A switch blade pivots beside a fixed copper lug and must pass current to it while turning. Two small pads on each blade make that sliding contact.

- Pad centres: 14 mm from the pivot axis, on opposite sides.
- The blade's copper there runs from 10.1 to 18 mm from the axis, the lug's from 10.3 to 19 mm.
- With the switch closed, the blade must stand parallel to the lug, 2.5 mm away.
- Each pad carries a quarter of 630 A, about 158 A, and is pressed with 28 N.
- The blade turns 45° to each side. It tilts slightly as its far end wears, and by about 0.9° whenever the switch is open.
- Contacts are greased; air reaches 70 °C.
- The pad is joined to the blade by torch.
- 48,000 are needed each year.

A plain round button does this job, and at 48,000 a year one blow on copper wire makes it without waste. Copper carries the current and takes the braze. Silver is plated on after brazing, thickly, because this face slides.

The height is 2.5 mm, which keeps the closed blade parallel to the lug. The diameter is 7 mm. Centred at 14 mm, the pad covers 10.5 to 17.5 mm from the axis, inside the copper of both blade and lug.

The top slopes from the rim to a flat 3 mm across. A full flat would ride on its edge as soon as the blade tilts; the small one lets the blade rock and keeps the contact near the pad's middle. With the blade parallel, the pressure there is 28 N / 7.1 mm² = 4 MPa. Tilted, the blade rides on the flat's blunt edge, 1.5 mm from the middle, and the pressure is far higher until that edge has worn in. The pad is round, so it may be turned any way about its own axis for brazing, but its sloped face must point away from the blade: upside down, the full 7 mm face would rub on the lug.

The part in build123d (millimetres):

```python
"""Pivot pad. The origin is in the middle of the face that is brazed to the blade; z points to the lug."""

from build123d import *

LEAD_IN = 0.5
TIP_T = 1.25
PAD_DIA = 7
PAD_FLAT = 3
ADD = Mode.ADD


def outline(*corners):
    """A polygon; a third number rounds its corner."""
    area = sum(a[0] * b[1] - a[1] * b[0] for a, b in zip(corners, corners[1:] + corners[:1]))
    with BuildSketch() as sketch:
        Polygon(*[c[:2] for c in (corners if area > 0 else corners[::-1])], align=None)
        for u, v, r in (c for c in corners if len(c) == 3):
            fillet(sketch.vertices().sort_by_distance((u, v, 0))[0], r)
    return sketch.sketch


def turned(*corners, mode=ADD):
    """Revolves the corners (r, z) about z."""
    revolve((Plane.XZ * outline(*corners)).faces(), Axis.Z, mode=mode)


def closed(profile, r=0):
    """A profile (r, z) with its ends led to the axis, or to a bore."""
    return [(r, profile[0][1]), *profile, (r, profile[-1][1])]


def pivot_pad_profile():
    return [(PAD_DIA / 2, 0), (PAD_DIA / 2, 2 * TIP_T - LEAD_IN), (PAD_FLAT / 2, 2 * TIP_T)]


with BuildPart() as pad:
    turned(*closed(pivot_pad_profile()))

result = pad.part
```
